The front of a small outdoor rover's body needs a closing panel that keeps out thrown sand and lets a range scanner look through. Take the middle of the bottom edge as datum. The frame behind is 188 mm wide up to a height of 46 mm, then narrows evenly to 108.8 mm at 169 mm. It has M3 threads at heights 23, 86 and 138, at 89, 76.1 and 59.4 mm either side of the middle.

The scanner's window is 50 x 34 mm with 11 mm corners, centred at 72 mm height. Its face stands 7 mm behind the frame's front, and soft foam will fill that gap. The scanner's view is 60 degrees wide and 50 degrees high. The frame carries all structural loads. Low mass matters, and two panels are made a year.

Because the frame carries the loads, the panel only has to stay flat between its screws and hold light foam pressure. I choose 0.46 mm 5052 sheet. With an area of about 25,200 mm² it weighs some 31 g; sheet twice as thick would double that for no gain in use.

The outline follows the frame's edge, so the panel needs no flanges and stays a flat laser-cut piece. The window repeats the scanner's opening exactly, and the foam behind it bears on the surrounding sheet. But the panel's front lies 7.46 mm ahead of the scanner's face, and there a ray at 30 degrees has moved 4.3 mm further out. The whole view gets through only if it spreads from a point at most 26 mm behind that face; look this up on the scanner's drawing before the sheet is cut. If the point lies deeper, the panel trims the corners of the view, and the window must be cut larger, with the foam's opening to match.

Six 3.6 mm holes give the M3 screws 0.3 mm of play all round, enough to shift the panel until its edges line up. The sheet is too limp to tumble, so its outer edges are broken with a cutter.

CAD program (FreeCAD, mm):

```python
"""Nose skin. The origin lies 28 mm above the middle of the bottom edge; Y points up."""

import FreeCAD as App
import Part
from FreeCAD import Vector
from math import atan2, degrees, radians, tan

M3_LOOSE = 3.6
HALF_W, DECK_HALF_W = 94, 51.5
FLOOR_Z, KNEE_Z, TOP_Z, NOSE_Z = -28, 18, 150, 141
FRAME_W = 10
SKIN_T = 0.46
WINDOW, WINDOW_Z = (50, 34, 11), 44
SIDE_LEAN = degrees(atan2(HALF_W - DECK_HALF_W, TOP_Z - KNEE_Z))
END_SCREWS_Z = (-5, 58, 110)


def outline(points):
    corners = [Vector(x, y, 0) for x, y in points]
    return Part.Face(Part.makePolygon(corners + corners[:1]))


def punch(plate, points, d):
    return plate.cut([Part.makeCylinder(d / 2, SKIN_T, Vector(x, y, 0)) for x, y in points])


def half_width(z):
    return HALF_W - max(z - KNEE_Z, 0) * tan(radians(SIDE_LEAN))


def end_outline(top):
    half = [(HALF_W, FLOOR_Z), (HALF_W, KNEE_Z), (half_width(top), top)]
    return outline(half + [(-x, z) for x, z in half[::-1]])


END_SCREWS = [(side * (half_width(z) - FRAME_W / 2), z) for z in END_SCREWS_Z for side in (1, -1)]
t = SKIN_T
hole = M3_LOOSE

panel = end_outline(NOSE_Z).extrude(Vector(0, 0, t))
panel = punch(panel, END_SCREWS, hole)

width, height, radius = WINDOW
window = Part.makeBox(width, height, t, Vector(-width / 2, WINDOW_Z - height / 2, 0))
window = window.makeFillet(radius, [e for e in window.Edges if e.BoundBox.ZLength > t / 2])
panel = panel.cut(window)

result = panel
Part.show(result)
```
